Twenty small circuit boards stand in a ring on a fast-indexing rotor, and their free ends must be held. From the rotor axis, each 1 mm board has its inner face at 34 mm radius, 18 degrees apart starting at 0, and ends in a tongue 3 mm wide and 0.9 mm long. Four posts with M2 threads end level with the tongues' roots, at 30.5 mm radius and 27, 153, 207 and 333 degrees. Nozzle units fill the space inside 29 mm at the boards' angles; further forward they stand out beyond 39 mm and must stay on when a board is changed. Flex strips pass outside at 37 mm radius. We make 1,000 rotors a year.

A closed ring would be trapped behind the nozzle units, so I split it. Each half holds ten boards on two posts and, with the flex strips unplugged, moves forward off the tongues and then out sideways. The cut runs midway between two boards and leaves 0.4 mm between the halves.

It is flat work with many slots, so it is laser-cut from 1 mm stainless sheet. The tongues, 0.9 mm long, then end just inside the thickness. The slots are 1.2 x 3.3 mm, 0.2 and 0.3 mm more than the tongue, so ten boards enter together.

The band runs from 29.9 to 36.3 mm radius, clear of the nozzle units inside and the flex strips outside. Round pads of 2.3 mm radius widen it at the posts, where there is room between two units, and carry 2.2 mm holes for M2.

The part in OpenSCAD (millimetres):

```openscad
// Board bracket.

$fn = 180;

segments = 20;
index = 360 / segments;
post_r = 30.5;
posts = [27, 153];
board_t = 1;
board_r = 34;
tongue_w = 3;
bracket_t = 1;
bracket_in = 29.9;
bracket_out = 36.3;
board_slot = [board_t + 0.2, tongue_w + 0.3];

module at_posts() {
    for (a = posts)
        rotate(a) translate([post_r, 0]) children();
}

module bracket_profile() {
    intersection() {
        difference() {
            union() {
                difference() {
                    circle(bracket_out);
                    circle(bracket_in);
                }
                at_posts() circle(2.3);
            }
            at_posts() circle(1.1);
            for (i = [0 : segments - 1])
                rotate(i * index)
                    translate([board_r + board_t / 2, 0])
                        square(board_slot, center = true);
        }
        rotate(index / 2)
            translate([-50, 0.2])
                square([100, 50]);
    }
}

linear_extrude(bracket_t) bracket_profile();
```
